- Job: line the centre of a robot's base joint, so that the harness passes up through it and the gear grease stays out.
- Datum: the floor of a shallow grease sump in the iron base. Below it is an 80 H7 bore, 28 mm deep and open underneath. The tube stands in this bore and must not turn or leak.
- A radial lip seal for an 80 mm shaft sits in the turret, 198 to 208 mm above the datum. It turns round the tube at up to 29 rpm.
- Between them, a gear unit with an 88 mm bore surrounds the tube; its hollow gear shaft turns at about 1000 rpm.
- The turret's top is 216 mm above the datum. Leads must not touch its turning edge.
- Fifteen leads and hoses pass through and need a clear way of 67 mm.
- Assembly: the turret, with its seal fitted, is lowered over the standing tube.
- 300 a year.

The seal fixes the outside at 80 mm, and that leaves 4 mm to the gear shaft all round. A 4 mm wall gives a 72 mm bore, 5 mm more than the harness needs.

I turn the piece from C45 steel tube, since a seal needs a hard, smooth track and this steel can be hardened just there. The track is then ground.

The lower 28 mm is 80.09 mm across and is pressed into the 80 H7 bore, which holds the tube and closes the joint to grease without screws or a second seal. An 84 mm collar, 4 mm high, stops it on the sump floor and still clears the gear unit by 2 mm.

The tube ends 216 mm above the sump floor, level with the turret's top. The upper end tapers to 75.5 mm over 5 mm, the usual lead-in for an 80 mm shaft, and both edges of the taper are rounded. The seal's free lip is only about 78 mm across, so on a short taper to 78.6 mm it could catch and be cut as the turret comes down. With its rounding, the taper starts 210.6 mm above the sump floor, still clear of the seal, which ends at 208 mm. Both ends of the bore are chamfered for the leads.

The lip clears the tube's end by about 1.2 mm a side, but the hanging turret can stray by the 4 mm between tube and gear shaft. So two M16 guide studs, screwed into the gear unit from below, lead it down through the base's 17.5 mm screw holes, which leave them 0.75 mm a side. Screws then take their place.

The model, in OpenSCAD:

```openscad
// Cable tube 1.

$fn = 192;

TUBE_GRIP = 0.09;
SEAL_LEAD = [75.5, 5];  // the taper that opens the lip of an 80 mm seal: diameter at the tube's end, length
OUTPUT_AT = 106;        // from the reducer's seat to its output
SEAL_SHAFT = 80;        // DIN 3760: shaft
SUMP_DEPTH = 3;
TURRET_SEAT = 266;
HUMP_TOP = 368;
LINK_1 = TURRET_SEAT - OUTPUT_AT;
SUMP_FLOOR = LINK_1 - SUMP_DEPTH;

wall = 4;
seat = 28;
length = HUMP_TOP + 5 - SUMP_FLOOR;

function xy(p) = [p[0], p[1]];
function unit(v) = v / norm(v);

// The points of an arc that rounds the corner p between its neighbours a and b.
function arc(a, p, b, radius, steps = 12) =
    let (
        u = unit(a - p),
        v = unit(b - p),
        half = acos(u * v) / 2,
        centre = p + unit(u + v) * radius / sin(half),
        from = p + u * radius / tan(half) - centre,
        start = atan2(from[1], from[0]),
        sweep = sign(cross(-u, v)) * (180 - 2 * half)
    )
    [for (k = [0:steps])
        let (t = start + sweep * k / steps)
        centre + radius * [cos(t), sin(t)]];

// A closed polygon; a third number rounds that corner.
module outline(points) {
    n = len(points);
    polygon([
        for (i = [0:n - 1])
            let (p = points[i])
            each len(p) > 2
                ? arc(xy(points[(i + n - 1) % n]), xy(p), xy(points[(i + 1) % n]), p[2])
                : [p]
    ]);
}

// Pressed in as far as its collar; the lip seal runs on the far end.
module tube_profile() {
    track = SEAL_SHAFT / 2;
    tight = TUBE_GRIP / 2;
    bore = track - wall;
    outline([
        [track - 0.5, -seat],
        [track + tight, 2 - seat],
        [track + tight, 0],
        [track + 2, 0],
        [track + 2, 4],
        [track, 6],
        [track, length - SEAL_LEAD[1], 2],
        [SEAL_LEAD[0] / 2, length, 0.3],
        [bore + 1, length],
        [bore, length - 1],
        [bore, 1 - seat],
        [bore + 1, -seat]
    ]);
}

rotate_extrude()
    tube_profile();
```
